The link that curls a prosthetic finger needs a bearing in each of its two eyes. The link is stainless sheet, 3 mm thick. Its eyes are 5.5 mm across outside, and their holes will be made to suit your bearing.

Each eye turns on a hardened stainless pin of 2.01 mm, fixed in a fork with a 3.2 mm slot, so nothing may stand out beyond the link's faces. Measure everything from the pin's axis and the link's middle plane.

The bearing swings back and forth through up to 100° at finger speed, in grease, under 164 N at most, pushing or pulling. At rest, with the finger straight, it must also bear 1,064 N, when the fingertip is pushed back with 100 N. Play shows up at the fingertip, so keep it small. Dry use with some sweat; 1,600 pieces a year.

Stainless on stainless would gall, so the eye gets a sleeve of phosphor bronze. The fork leaves only 0.1 mm beside the link on each side. That rules out a flange, and the sleeve is 3 mm long like the link is thick.

The bore is reamed to 2.03 mm, for 0.02 mm of play on the pin. At 164 N the pressure is 164/(2 x 3) = 27 MPa, which bronze bears at this slow swing. The push on the straight finger gives 1064/(2 x 3) = 177 MPa, but at rest. Hard-drawn phosphor bronze yields above 300 MPa and bears that too, so the sleeve is turned from hard-drawn bar.

The outside is 2.97 mm, for a 3 mm hole. That leaves 1.25 mm of steel round the hole in the eye. The sleeve's wall is only 0.47 mm, and a press fit would squeeze the bore and use up the play. It is therefore bonded with retaining compound in a 0.03 mm gap. One end is tapered to enter the hole. Each sleeve is turned, reamed and parted off in one chucking.

The model, in build123d:

```python
"""Link bush. The pin's axis is z; z = 0 is one face of the link, so the link's middle plane lies at z = -1.5. The tapered end is at z = -3."""

import math
from build123d import *

BUSH_PRESS = 0.02  # a flanged bush is turned this much over its hole; this one has no flange
PLAY = 0.03  # the bore over the pin's nominal 2 mm, which leaves 0.02 on the real 2.01, and the gap for retaining compound round the bush
LEAD_IN = 0.3
COUPLER_T = 3
LINK_PIN = 2
PIN_HOLE = LINK_PIN + PLAY
LINK_BUSH = (PIN_HOLE, 3, COUPLER_T, 0, 0)


def outline(*corners):
    """A face through corners (u, v), or (u, v, radius) where they are rounded."""
    points, edges, ends = [Vector(*c[:2]) for c in corners], [], []
    for k, (c, p) in enumerate(zip(corners, points)):
        a, b = (points[k - 1] - p).normalized(), (points[(k + 1) % len(points)] - p).normalized()
        r, half = c[2] if len(c) > 2 else 0, math.radians(a.get_angle(b)) / 2
        ends.append((p + a * (r / math.tan(half)), p + b * (r / math.tan(half))))
        if r:
            edges.append(Edge.make_three_point_arc(ends[-1][0], p + (a + b).normalized() * (r / math.sin(half) - r), ends[-1][1]))
    edges += [Edge.make_line(ends[k - 1][1], ends[k][0]) for k in range(len(ends)) if (ends[k - 1][1] - ends[k][0]).length > 1e-6]
    return upright(Face(Wire(edges)))


def upright(face):
    return face if face.normal_at().Z > 0 else -face


def turning(*profile):
    """Revolves (radius, z) corners about z, into the piece being built."""
    revolve(Plane.XZ * outline(*profile), Axis.Z)


def bush_outside(seat, length, flange, flange_t):
    r = (seat + BUSH_PRESS if flange else seat - PLAY) / 2
    return [(r - 0.15, -length), (r, LEAD_IN - length), (r, 0), *([(flange / 2, 0), (flange / 2, flange_t)] if flange else [])]


def bush(inside, seat, length, flange, flange_t):
    """A bronze bush from z = 0 down, under its flange if it has one."""
    with BuildPart() as part:
        turning((inside / 2, -length), *bush_outside(seat, length, flange, flange_t), (inside / 2, flange_t))
    return part.part


result = bush(*LINK_BUSH)
```
